The moving plate of a delta robot: six forearms hold it from above, and the gripper hangs below. Datum: its centre, and the plane of the wrist axes.

- Wrist axes: three, 40 from the centre, 120° apart. Each has two cardan crosses, 34 to either side of its middle.
- Each cross turns in two bearings, 9 outside with 10.3 flanges. The faces for flanges and shims are 22 apart. Caps, 15.5 × 3.5 with two M1.6 screws 12.3 apart, close the seats from above.
- The forearms' forks turn in a circle of 11.3 radius around each cross.
- Gripper: 16 mm spigot, four M4 screws on a 25 circle, and a 4 mm pin on that circle, toward the first axis.
- Load: 0.5 kg at 10 g; up to 200 N a bearing when an arm hits its stop.
- All of its mass is accelerated with the load. 60 a year.

Each gram here is taken from the payload's acceleration, so the plate is 7075, milled all over and only 12.5 thick.

Six windows, 22 wide and open to the edge, take the forks. They reach 12.5 inward from the wrist axes, which leaves 1.2 around the forks. Outside each window stands a leg of 3.5, as thick as its cap. The rim between a pair of windows is scooped in by 2.35.

The bearing seats lie in the top face. They are reamed 9.02 as whole holes, window by window, while the plate is still too high. All are reamed at one height above the underside, so the wrist axes share a plane. Facing the top down to that plane then halves all twelve.

A pocket, 46 across, thins the middle to 7. That is enough for the gripper's M4 threads, the 16 H7 recess and the 4 mm pin. In a straight pull at 10 g the payload asks 50 N, or about 12 N a screw.

The part in FreeCAD (millimetres):

```python
"""Platform. Its top face, z = 0, holds the wrist axes; the tool goes underneath."""

import math
import FreeCAD as App
import Part
from FreeCAD import Vector

CHAINS = (0, 120, 240)
PAIR = 68  # between the two forearms of a chain
PLATFORM_R = 40  # tool centre to wrist axis
PITCH = {1.6: 0.35, 3: 0.5, 4: 0.7, 5: 0.8, 6: 1, 7: 0.5, 8: 1.25, 10: 1.5, 30: 1.5}
RUN_OUT = 2.5  # pitches drilled beyond a blind thread
REAM, REAM_BEYOND = 0.2, 0.6  # a reamed hole is drilled so much smaller, and so much deeper
LEAD = 0.5  # lead-in chamfer
PIVOT_BOND = 0.02
PIVOT_BEARING = (4, 9, 4)
PIVOT_SEAT_D = PIVOT_BEARING[1] + PIVOT_BOND
LEG_W, LEG_T, WINDOW_W, WINDOW_H, WINDOW_R = 15.5, 3.5, 22, 12.5, 6.5
LEG_HOLE_D, LEG_HOLES = 1.5, (6.2, 9.5)
HALF_WIDTH = PAIR / 2 + WINDOW_W / 2 + LEG_T
PITCH_SEAT = WINDOW_W / 2 + LEG_T / 2
SEAT_DEPTH = LEG_T + WINDOW_W + 3  # from the outer leg's face into the inner leg
CAP_SCREWS = 12.3
CAP_THREAD = 3.8
PLATFORM_T, PLATFORM_SCOOP, PLATFORM_FILLET = 12.5, 3, 6.5
PLATFORM_POCKET_D, PLATFORM_FLOOR = 46, 7
TOOL_PCD, TOOL_PILOT_D, TOOL_DOWEL_D = 25, 16, 4  # four M4, 16 H7, 4 H7
UP, DOWN = Vector(0, 0, 1), Vector(0, 0, -1)


def polar(r, angle):
    return r * math.cos(math.radians(angle)), r * math.sin(math.radians(angle))


def circle_of(pcd, count, start=0):
    return [polar(pcd / 2, start + 360 * i / count) for i in range(count)]


def turned_by(points, angles=CHAINS):
    return [App.Rotation(UP, a).multVec(Vector(x, y, 0)) for a in angles for x, y in points]


def at_height(z, points):
    return [Vector(x, y, z) for x, y in points]


def bore(points, direction, d, depth):
    """Holes from a face; the points lie on the face, and the direction goes into the piece."""
    return [Part.makeCylinder(d / 2, depth, p, direction) for p in points]


def tap(points, direction, size, depth):
    return (bore(points, direction, size, depth)
            + bore(points, direction, size - PITCH[size], depth + RUN_OUT * PITCH[size]))


def seat(point, direction, d, depth):
    """A central bore with its lead-in."""
    lead_in = Part.makeCone(d / 2 + LEAD, d / 2 - LEAD, 2 * LEAD, point, direction)
    return bore([point], direction, d, depth) + [lead_in]


def outline(rows):
    """A polygon from rows (point,) or (point, radius)."""
    corners = []
    for i, (p, *radius) in enumerate(rows):
        if not radius:
            corners.append((p,))
            continue
        r = radius[0]
        back = (rows[i - 1][0] - p).normalize()
        ahead = (rows[(i + 1) % len(rows)][0] - p).normalize()
        half = back.getAngle(ahead) / 2
        reach = r / math.tan(half)
        middle = p + (back + ahead).normalize() * (r / math.sin(half) - r)
        corners.append((p + back * reach, middle, p + ahead * reach))
    edges = []
    for last, corner in zip(corners[-1:] + corners[:-1], corners):
        edges.append(Part.LineSegment(last[-1], corner[0]).toShape())
        if len(corner) == 3:
            edges.append(Part.Arc(*corner).toShape())
    return Part.Face(Part.Wire(edges))


def leg_seats_from(origin, direction):
    """The two seats of one window, from the outer leg's face."""
    return (bore([origin], direction, PIVOT_SEAT_D, SEAT_DEPTH)
            + bore([origin], direction, PIVOT_SEAT_D - REAM, SEAT_DEPTH + REAM_BEYOND))


LEGS = [side * PAIR / 2 + s * PITCH_SEAT for side in (-1, 1) for s in (-1, 1)]
CAP_HOLES = (-CAP_SCREWS / 2, CAP_SCREWS / 2)
TOOL_HOLES = circle_of(TOOL_PCD, 4, 45)
TOOL_DOWEL = [(TOOL_PCD / 2, 0)]


def platform_outline():
    edge, floor = PLATFORM_R + LEG_W / 2, PLATFORM_R - WINDOW_H
    near, far = PAIR / 2 - WINDOW_W / 2, PAIR / 2 + WINDOW_W / 2
    side = [(edge, near - LEG_T - 1), (edge, near), (floor, near, WINDOW_R), (floor, far, WINDOW_R), (edge, far), (edge, HALF_WIDTH)]
    third = [*[(x, -y, *rest) for x, y, *rest in reversed(side)], (edge - PLATFORM_SCOOP, 0, 50), *side,
             (HALF_WIDTH / math.tan(math.radians(60)), HALF_WIDTH, PLATFORM_FILLET)]
    return outline([(turned_by([row[:2]], [a])[0], *row[2:]) for a in CHAINS for row in third])


PLATFORM_CAP_HOLES = turned_by([(PLATFORM_R + x, y) for y in LEGS for x in CAP_HOLES])

under = Vector(0, 0, -PLATFORM_T)
platform = platform_outline().translated(under).extrude(Vector(0, 0, PLATFORM_T))
platform = platform.cut(bore([Vector(0, 0, 0)], DOWN, PLATFORM_POCKET_D, PLATFORM_T - PLATFORM_FLOOR))
platform = platform.cut(seat(under, UP, TOOL_PILOT_D, PLATFORM_FLOOR))
platform = platform.cut(bore(at_height(-PLATFORM_T, TOOL_HOLES), UP, 4, PLATFORM_FLOOR))
platform = platform.cut(bore(at_height(-PLATFORM_T, TOOL_DOWEL), UP, TOOL_DOWEL_D, PLATFORM_FLOOR))
platform = platform.cut(tap(PLATFORM_CAP_HOLES, DOWN, 1.6, CAP_THREAD))
for a in CHAINS:
    for s in (-1, 1):
        origin, inward = Vector(PLATFORM_R, s * HALF_WIDTH, 0), Vector(0, -s, 0)
        holes = leg_seats_from(origin, inward)
        holes += bore([origin - Vector(0, 0, z) for z in LEG_HOLES], inward, LEG_HOLE_D, 2 * LEG_T)
        platform = platform.cut([hole.rotated(Vector(0, 0, 0), UP, a) for hole in holes])

result = platform.removeSplitter()
Part.show(result)
```
